The lower limb on the needle side of a compass bends at a knee, which is the datum here. It stands in a slot 3.7 mm wide that ends 6.5 mm above the knee, is drawn against the slot's rear face by an M2 screw with a 3.1 mm shoulder, and when straight must rest against a wall 1.8 mm inward of the knee. At its lower end it grips a needle 2.02 mm thick and 8.6 mm deep, with the tip 54.4 mm below the knee and 2.6 mm inward, 7.8 mm out of the foot and leaning 9.5 degrees inward towards the tip; the needle takes 10 N along its length, the opposite limb's half begins 3.3 mm inward at the foot when shut, and 200,000 a year are wanted for damp hands.

10 N along the needle passes 6.4 mm from the knee and turns the shank outward with 64 N mm. The tail above the knee takes this: its straight inner edge lies on the wall and bears with about 11 N near its top. The tail's end is an arc of 6.2 mm radius about the knee, so it turns clear of the slot's end.

Zinc die casting suits the long, tapering outline, and it takes 3 mm of M2 thread in its 3.6 mm thickness. A shallow counterbore clears the end of the screw's thread. The edges have 2 degrees of draft from a parting in the middle.

The foot tapers to a round end of 3.3 mm, which keeps the paper in view and leaves 0.65 mm round the 2 mm hole. So thin a wall could crack under a press fit. A 0.5 mm saw cut from the inner edge into the hole lets it spring instead. The casting is then nickel plated.

With flat sides down to its end, the foot would be 3.7 mm wide and 3.6 mm thick there, and hide more of the paper. It is therefore round about the needle's axis, and widens upward at 13 degrees to that axis until it runs out into the flat sides.

CAD program (CadQuery, mm):

```python
"""Needle shank. The knee lies at x = 4.4, z = -60.5; x points outward, z up and -y to the rear."""

from math import radians, sqrt, tan
import cadquery as cq

SPREAD = 9.5
KNEE_THREAD = (2, 0.4)
KNEE_AT = (4.4, -60.5)
TAIL_INNER = 2.6
TAIL_R = 6.2
TAIL_STEP = (-75, -79)
KNEE_RECESS = (2.1, 0.6)  # clears the thread's run-out
SHANK_T, SHANK_INNER, SHANK_OUTER, SHANK_DRAFT, SHANK_EDGE = 3.6, 1.7, 8.4, 2, 0.3
HEEL, INSTEP, FOOT_AT, FOOT_D, FOOT_CONE = (7.7, -98.2), (1.15, -96.4), (3.1, -107.2), 3.3, 13
POINT_D = 2
NEEDLE_HOLE = 8.5
SLIT_W = 0.5
SEAM_SAW_D, SEAM_FLOOR, SEAM_Z = 20, 3.8, -85  # the needle's shank is slit from its inner edge into the hole, so that the foot springs
FOOT = cq.Location((FOOT_AT[0], 0, FOOT_AT[1]), (0, SPREAD, 0))  # the needle leans inward towards its tip


def turned(*profile):
    """Revolves (radius, z) points about z."""
    return cq.Workplane("XZ").polyline(profile).close().revolve(360, (0, 0), (0, 1))


def shank_casting():
    toes = [(FOOT * cq.Location((way * (FOOT_D / 2 + 0.2), 0, 0))).toTuple()[0] for way in (1, -1)]
    tail = [(x, KNEE_AT[1] + sqrt(TAIL_R**2 - (x - KNEE_AT[0]) ** 2)) for x in (TAIL_INNER, SHANK_OUTER)]
    outline = (
        cq.Workplane("XZ")
        .polyline([tail[1], (SHANK_OUTER, KNEE_AT[1] - 2), HEEL, *[(p[0], p[2]) for p in toes],
                   INSTEP, (SHANK_INNER, TAIL_STEP[1]), (TAIL_INNER, TAIL_STEP[0]), tail[0]])
        .threePointArc((KNEE_AT[0], KNEE_AT[1] + TAIL_R), tail[1])
        .close()
        .val()
    )
    # each half is drafted from the middle plane
    draft = SHANK_T / 2 * tan(radians(SHANK_DRAFT))
    side = outline.offset2D(-draft, "intersection")[0].translate(cq.Vector(0, -SHANK_T / 2, 0))
    half = cq.Workplane(obj=cq.Solid.makeLoft([outline, side], True))
    shank = half.faces("<Y").edges().chamfer(SHANK_EDGE).mirror("XZ", union=True)
    # the foot runs out round
    r = FOOT_D / 2
    around = turned((r, 0), (r, -1), (8, -1), (8, 12), (r + 12 * tan(radians(FOOT_CONE)), 12))
    return shank.cut(cq.Workplane(obj=around.val().moved(FOOT)))


def drilled_shank(depth):
    r = POINT_D / 2
    shank = (
        shank_casting()
        .copyWorkplane(cq.Workplane("XZ", origin=(KNEE_AT[0], -SHANK_T / 2, KNEE_AT[1])))
        .pushPoints([(0, 0)])
        .cboreHole(KNEE_THREAD[0], KNEE_RECESS[0], KNEE_RECESS[1])
    )
    point = turned((0, 0), (r, 0), (r, depth), (0, depth + r / tan(radians(59))))
    return shank.cut(cq.Workplane(obj=point.val().moved(FOOT)))


slit = (
    cq.Workplane("XZ")
    .center(SEAM_FLOOR - SEAM_SAW_D / 2, (FOOT_AT[1] + SEAM_Z) / 2)
    .slot2D(SEAM_Z - FOOT_AT[1] + SEAM_SAW_D, SEAM_SAW_D, 90)
    .extrude(SLIT_W / 2, both=True)
)

result = drilled_shank(NEEDLE_HOLE).cut(slit)
```
